Design the pivot on which a mower blade swings freely under its rotating carrier, so that the blade can fold back when it hits a stone. Taking the carrier's underside as zero, the carrier is 8 mm thick above it with a 14 mm hole, and the blade hangs below it, 4 mm thick with a 20 mm eye; an M14 slotted nut, 16 mm high with slots from 11 mm up, sits on a 2.5 mm washer on top and is secured by a 3.2 mm split pin. The blade pulls sideways with about 6 kN at speed, its cutting edge runs 18 mm below zero, and nothing may hang lower than that edge. Grit and wet grass get everywhere, and 600 are needed a year.

The nut must be tight and the blade must stay loose, so the screw is stepped. The nut draws a shoulder hard against the carrier, and the blade turns on a step 19.8 mm in diameter and 4.3 mm long. That leaves 0.2 mm in the eye and 0.3 mm along the axis.

The screw is turned from 42CrMo4, drilled in a jig, then hardened to 36 HRC against wear and blows, and phosphated.

The shank in the carrier is plain, and the thread starts at 8.5 mm, just above it. At 6 kN the shank sees about 40 MPa of shear. The split-pin hole is at 23.7 mm, inside the nut's slots, which begin at 21.5 mm.

The head is 38 mm wide to hold the blade up, and only 8 mm thick, so it ends 5.7 mm above the cutting edge. Two 4 mm holes take a pin spanner, so no hexagon stands out below.

The model, in build123d:

```python
"""Blade screw. Stepped: the nut draws its shoulder, at z = 0, against the carrier, and the blade swings free on the step. The thread begins above the carrier."""

from build123d import *

UP = (0, 0, 1)
AFT = (1, 0, 0)
BLADE_T = 4
BLADE_PIN, BLADE_EYE, BLADE_SHOULDER, BLADE_HEAD_D, BLADE_HEAD_T, SPANNER_HOLES = 14, 20, BLADE_T + 0.3, 38, 8, 29
SPLIT_PIN_Z = 23.7
BLADE_SCREW_L = 30


def at(point, way=UP, x=None):
    return Plane(point, x_dir=x, z_dir=way).location


r, step, head = BLADE_PIN / 2, BLADE_EYE / 2 - 0.1, BLADE_HEAD_D / 2
seat, bottom = -BLADE_SHOULDER, -BLADE_SHOULDER - BLADE_HEAD_T
with BuildPart() as screw:
    with BuildSketch(Plane.XZ):
        Polygon((0, bottom), (head - 2, bottom), (head, bottom + 2), (head, seat), (step, seat), (step, 0), (r - 0.03, 0), (r - 0.03, BLADE_SCREW_L - 1.5), (r - 1.5, BLADE_SCREW_L), (0, BLADE_SCREW_L), align=None)
    revolve(axis=Axis.Z)
    with Locations(at((0, 0, SPLIT_PIN_Z), AFT)):
        Hole(3.2 / 2)
    with Locations((0, 0, seat)), GridLocations(0, SPANNER_HOLES, 1, 2):  # for a pin spanner
        Hole(4 / 2, BLADE_HEAD_T)

result = screw.part
```
